- Job: one of the two running faces of a small track wheel. Eight wheels carry a 3.5 kg indoor robot.
- Datum: the wheel's axis and mid-plane. The two running faces' inner sides stand 15 either side of the mid-plane.
- Track: rolls on the rim at radius 17. Its guide horns pass between the two halves, out to 14.6 from the mid-plane and in to radius 11.
- Bearing: 10 outside, 3 wide, with a flange 11.2 x 0.6 on the outer side; pressed in, its outer ring turning with the wheel.
- The halves are joined by hexagon standoffs, 4 across flats, with M2.5 screws whose heads are 4.5 across.
- Load: up to 84 N on one wheel.
- Dry rooms, some grit.
- 24,000 a year.

At 24,000 a year a flat disc should come off a press, so it is stamped from 2 mm 5052-H32, 34 across.

A punched hole is partly torn and holds a press fit badly. The centre is therefore reamed to 9.988, which grips the 10 mm bearing by 0.012.

Three 2.7 holes sit at radius 8.5, in a narrow band:
- Inward, the screw heads reach radius 6.25, and the bearing's flange ends at 5.6.
- Outward, a standoff's corner reaches 10.8, or 10.9 if its screw lies outward in the loose hole, and the horns come in to 11.

The metal left between hole and bearing seat is 8.5 - 1.35 - 4.99 = 2.16, a little more than the thickness, which suits punching. The holes are loose on their screws because the bearing, not the screws, centres the disc. Anodising protects the disc; the seat is masked to keep its fit.

The model, in CadQuery:

```python
"""Road disc. z = 0 is its inner side, 15 from the wheel's mid-plane, and z points outward."""

import cadquery as cq

T = 2
CLEAR = {2: 2.2, 2.5: 2.7, 3: 3.4, 4: 4.5, 5: 5.5, 6: 6.6}  # clearance holes
ROAD_D = 34
DISC_SCREW_R = 8.5
BEARING_D = 10
BEARING_SEAT = BEARING_D - 0.012  # N7


def wheel_disc(d):
    return (
        cq.Workplane("XY")
        .circle(d / 2)
        .circle(BEARING_SEAT / 2)
        .polarArray(DISC_SCREW_R, 0, 360, 3)
        .circle(CLEAR[2.5] / 2)
        .extrude(T)
    )


def make_road_disc():
    return wheel_disc(ROAD_D)


result = make_road_disc()
```
